- Forms the front of a ski prosthesis's sole, which the binding's toe piece grips. One per leg, 250 a year.
- Datum: the floor under the foot beam's front face, on the centreline.
- Beam above: 58 mm wide, underside 19 mm up. M6 threads in its front face at ±21 mm, 32.5 mm up, for M6 × 20 screws; M6 threads in its underside 11 mm back at ±10.5 mm, for M6 × 12.
- Binding: lug 69 mm wide, top level 19 mm up, rounded tip 62 mm ahead. Keep the lug's top clear for 3 mm at the sides and 6 mm at the tip.
- Replaceable sole below: top face 6.5 mm up, reaching 48 mm back. Four 4.2 × 13 mm tapping screws, 38 mm ahead at ±24.5 mm and 35 mm back at ±26 mm, with 12.5 mm bosses up to 8 mm.
- Loads: 333 N sideways at the lug, 1,000 N up at the tip.
- Snow, grit, −20 °C. Stay under 49 mm high.

The binding needs a hard, accurate lug, and the beam needs a seat that can be unbolted. I mill the pad from 6061-T6, which is strong enough for these loads and cheaper than 7075.

A 12.5 mm flange makes the lug. A sloping block above it stands against the beam's front face and takes the two long screws, whose heads clamp 11.5 mm of metal. The short screws hold the flange up to the beam from below, with their heads sunk in counterbores.

To save mass, three hollows are cut from underneath, leaving a 2 mm roof, but only behind the beam's front face. Ahead of the beam the lug has no hollows from below, because the binding bears there. An open pocket between the long screws lightens the block from above. The block meets the lug with a 2 mm fillet. Four 13 mm seats take the sole's bosses, with 3.4 mm pilot holes for its screws.

CAD program (CadQuery, mm):

```python
"""Toe pad. The origin is on the floor, on the centreline, 188 mm behind the beam's front face; x runs from toe to heel, z up."""

import math
import cadquery as cq

M6_CLEAR = 6.6
M6_COUNTERBORE = 11
SOLE_PILOT = 3.4
SOLE_PILOT_TOP = 19.5
BEAM_FRONT = -188
BEAM_WIDTH = 58
BEAM_BOTTOM = 19
BEAM_TOP = 49
PAD_SCREW_Y = 21
TOE_SCREW_Z = 32.5
TOE_SEAT = -199.5
SHORT_SCREWS = {"toe": (-177, 10.5), "heel": (-30, 15)}  # x, y
SHORT_SEAT = 14.5
SOLE_WIDTH = 69
TOE_TIP = -250
TOE_PLAN = [(-140, SOLE_WIDTH / 2, 10), (-243, SOLE_WIDTH / 2, 21), (TOE_TIP - 1.5, 0, 52)]
TOE_BLOCK = [(-170, BEAM_WIDTH / 2), (-235, BEAM_WIDTH / 2, 17), (-243, 0, 40)]
TOE_SLOPE = [(-170, 10), (-170, 42), (-198, 42, 16), (-246, 22), (-246, 10)]
TOE_POCKET, TOE_POCKET_X, TOE_POCKET_FLOOR, TOE_POCKET_R = (50, 23), -224, 25.5, 4.3
TOE_SEAM, BASE_FILLET, EDGE_ROUND = 6.5, 2, 1.5
TOE_SCOOP = (-210, PAD_SCREW_Y, 8, TOE_SCREW_Z)
TOE_HOLLOWS = [(-156, 0, 22, 36, 17), (-177, 25, 22, 12.6, 17), (-177, -25, 22, 12.6, 17)]  # x, y, length, width, roof
HOLLOW_R = 4.2
TOE_SOLE_SCREWS = [(-226, 24.5), (-153, 26)]
SOLE_BOSS_SEAT = 13
SOLE_BOSS_TOP = 8
SIDES = (-1, 1)


def outline(workplane, points):
    """Draws a closed outline of lines and tangent arcs; a point's third number is its corner radius."""
    turns = []
    for k, p in enumerate(points):
        here = cq.Vector(p[0], p[1])
        if len(p) < 3:
            turns.append((here,))
            continue
        back, on = ((cq.Vector(q[0], q[1]) - here).normalized() for q in (points[k - 1], points[(k + 1) % len(points)]))
        half = back.getAngle(on) / 2
        reach = p[2] / math.tan(half)
        middle = here + (back + on).normalized() * (p[2] / math.sin(half) - p[2])
        turns.append((here + back * reach, middle, here + on * reach))
    last = turns[-1][-1]
    path = workplane.moveTo(last.x, last.y)
    for start, *arc in turns:
        path = path.lineTo(start.x, start.y)
        if arc:
            path = path.threePointArc(*((v.x, v.y) for v in arc))
    return path.close()


def about_x(half):
    """A whole outline from its half on one side of the x axis."""
    return [*half, *((p[0], -p[1], *p[2:]) for p in half[::-1] if p[1])]


def pairs(places):
    return [(x, side * y) for x, y in places for side in SIDES]


def holes(places, d, top):
    """Cutters for upright holes from the floor to a height."""
    return cq.Workplane("XY").pushPoints(places).circle(d / 2).extrude(top)


# The raised end of the pad, with its upper edge rounded
slope = outline(cq.Workplane("XZ"), TOE_SLOPE).extrude(SOLE_WIDTH, both=True)
block = (
    outline(cq.Workplane("XY").workplane(offset=BEAM_BOTTOM - 1), about_x(TOE_BLOCK))
    .extrude(BEAM_TOP)
    .intersect(slope)
    .edges()
    .filter(lambda e: e.BoundingBox().zmin > BEAM_BOTTOM and e.BoundingBox().xlen > 0.01)
    .fillet(EDGE_ROUND)
)

pad = (
    outline(cq.Workplane("XY").workplane(offset=TOE_SEAM), about_x(TOE_PLAN))
    .extrude(BEAM_BOTTOM - TOE_SEAM)
    .union(block)
)

# Where the pad's block meets its flange, but for the end that the beam replaces
flange = pad.faces("|Z").faces(">Z[-2]").val()
root_edges = [e for e in flange.innerWires()[0].Edges() if e.BoundingBox().xlen > 0.01]
pad = pad.newObject(root_edges).fillet(BASE_FILLET)

pocket = (
    cq.Workplane("XY", origin=(TOE_POCKET_X, 0, TOE_POCKET_FLOOR))
    .rect(*TOE_POCKET)
    .extrude(BEAM_TOP)
    .edges("|Z")
    .fillet(TOE_POCKET_R)
    .faces("<Z")
    .edges()
    .fillet(BASE_FILLET)
)
pad = pad.cut(pocket)

# The step for the beam's end
step = cq.Workplane("XY", origin=(BEAM_FRONT, 0, BEAM_BOTTOM)).box(100, 100, 50, centered=(False, True, False))
pad = pad.cut(step)

# The screws into the beam's end
seat = cq.Workplane("YZ", origin=(TOE_SEAT, 0, 0)).pushPoints([(side * PAD_SCREW_Y, TOE_SCREW_Z) for side in SIDES])
pad = pad.cut(seat.circle(M6_CLEAR / 2).extrude(BEAM_FRONT - TOE_SEAT))
seat = cq.Workplane("YZ", origin=(TOE_SEAT, 0, 0)).pushPoints([(side * PAD_SCREW_Y, TOE_SCREW_Z) for side in SIDES])
pad = pad.cut(seat.circle(M6_COUNTERBORE / 2).extrude(-60))

scoop_x, scoop_y, scoop_d, scoop_floor = TOE_SCOOP
scoops = (
    cq.Workplane("XY")
    .workplane(offset=scoop_floor)
    .pushPoints(pairs([(scoop_x, scoop_y)]))
    .circle(scoop_d / 2)
    .extrude(BEAM_TOP - scoop_floor)
)
pad = pad.cut(scoops)

short = pairs([SHORT_SCREWS["toe"]])
pad = pad.cut(holes(short, M6_CLEAR, BEAM_BOTTOM)).cut(holes(short, M6_COUNTERBORE, SHORT_SEAT))

for x, y, length, width, roof in TOE_HOLLOWS:
    hollow = cq.Workplane("XY").center(x, y).rect(length, width).extrude(roof).edges("|Z").fillet(HOLLOW_R)
    pad = pad.cut(hollow)

sole_screws = pairs(TOE_SOLE_SCREWS)
pad = pad.cut(holes(sole_screws, SOLE_BOSS_SEAT, SOLE_BOSS_TOP)).cut(holes(sole_screws, SOLE_PILOT, SOLE_PILOT_TOP))

result = pad
```
